- Gripping surface for the first segment of a gripper finger: it must hold smooth and uneven objects without marking them.
- Sits on a flat plastic face 22 mm wide, running from x = 22.4 to 64 mm, measured from the knuckle. A recess 1 mm deep will be made there to suit the pad's outline.
- The next segment folds in at the far end, so nothing may stand proud beyond x = 62 mm.
- Force: about 27 N in an even grip, up to 95 N if this finger takes the whole drive.
- Dry room, handled by students.
- Three per gripper, 150 a year.

Grip and softness call for rubber, and a flat pad needs no mould: I laser-cut it from 5 mm natural rubber sheet.

One millimetre sits in the recess, whose edge takes the sideways pull that would otherwise peel the glue. Four millimetres stand proud and can yield to an uneven object.

The pad is 34.5 mm long, from x = 24.5 to 59, and 19.6 mm wide. That leaves about 1 mm of plastic lip on each long side with the recess's play, and 3 mm to the limit where the next segment folds in. At 95 N the mean pressure is 95 / (34.5 x 19.6) = 0.14 MPa, which is light for rubber.

The corners have a 1 mm radius, so the pad has no sharp tip to lift. Being the same on both faces, it can't be glued in wrongly.

The part in CadQuery (millimetres):

```python
"""Phalanx pad."""

import cadquery as cq

PAD_T, PAD_CORNER = 5, 1
PHALANX_PAD_X, PHALANX_PAD_W = (24.5, 59), (19.6, 19.6)

pad = (
    cq.Workplane("XY")
    .polyline(
        [
            (PHALANX_PAD_X[0], -PHALANX_PAD_W[0] / 2),
            (PHALANX_PAD_X[1], -PHALANX_PAD_W[1] / 2),
            (PHALANX_PAD_X[1], PHALANX_PAD_W[1] / 2),
            (PHALANX_PAD_X[0], PHALANX_PAD_W[0] / 2),
        ]
    )
    .close()
    .extrude(PAD_T)
    .edges("|Z")
    .fillet(PAD_CORNER)
)

result = pad
```
